- Closes the underside of a steered wheel's yoke, and holds the lower ends of two rod sockets.
- Datum: steering axis; x along the wheel, y toward the vines.
- Walls to close, outer faces: x = −160 and 290, y = −160 and 280, with slanting corners toward −y. They end 50 mm below the yoke's top plate.
- Sockets: 70 mm outside, at (−120, 240) and (250, 240), ending 55 mm below the top plate. Rubber stops begin there.
- A spring with a 114 mm cup passes at (0, 205).
- Eight M12 cap screws on a 270 mm circle, first at 22.5°, go in from below; heads 18 mm.
- Cables hang from the axis and swing with the leg.
- Each rod can push its socket's lower end sideways with 65 kN.
- Used for both hands of yoke: 240 a year.

Between the walls' lower edge and the sockets' ends there is 5 mm, so I fill it: a 5 mm plate of S355, flush with the sockets. Pushed with 65 kN, a socket bears on 70 × 5 mm at 186 MPa. S355 has about twice that. Only 10 mm of plate remains between a socket and the nearest edge, so there the wall welded to it must help.

Everything else is outline and holes, which suits the laser. The edge stands 5 to 8 mm outside the straight walls, as a ledge for the weld. The socket holes are 70.4 mm, so the plate slips over both sockets after they are welded in. The spring gets 124 mm, which is 5 mm clear all round its cup.

The middle is open to 200 mm, to keep edges away from the swinging cables. Eight 22 mm holes let the ring's screws through, and 24 mm of plate remains between them and the opening. The plate is flat and plain, so turning it over makes the other hand.

The part in CadQuery (millimetres):

```python
"""Yoke floor."""

import cadquery as cq

OUTER_PCD = 270
RING_BOLTS = 8
ROD_XS = (-120, 250)
ROD_Y = 240
SOCKET_D = 70
SOCKET_L = 55
SKIRT_H = 50
COLUMN_Y = 205
SPRING_D = 110

SKIRT_XS = (ROD_XS[0] - SOCKET_D / 2, ROD_XS[1] + SOCKET_D / 2)


def yoke_outline():
    rear, front = SKIRT_XS[0] - 13, SKIRT_XS[1] + 13
    return [(rear, 285), (rear, -72), (-70, -168), (72, -168), (front, 130), (front, 285)]


def make_yoke_floor():
    """Shuts the yoke to a box, and holds the sockets' lower ends"""
    return (
        cq.Workplane("XY")
        .polyline(yoke_outline())
        .close()
        .extrude(SOCKET_L - SKIRT_H)
        .edges("|Z")
        .fillet(20)
        .faces(">Z")
        .workplane(origin=(0, 0, 0))
        .pushPoints([(x, ROD_Y) for x in ROD_XS])
        .hole(SOCKET_D + 0.4)
        .pushPoints([(0, COLUMN_Y)])
        .hole(SPRING_D + 14)
        .pushPoints([(0, 0)])
        .hole(200)
        .polarArray(OUTER_PCD / 2, 180 / RING_BOLTS, 360, RING_BOLTS)
        .hole(22)  # for the ring's screws
    )


result = make_yoke_floor()
```
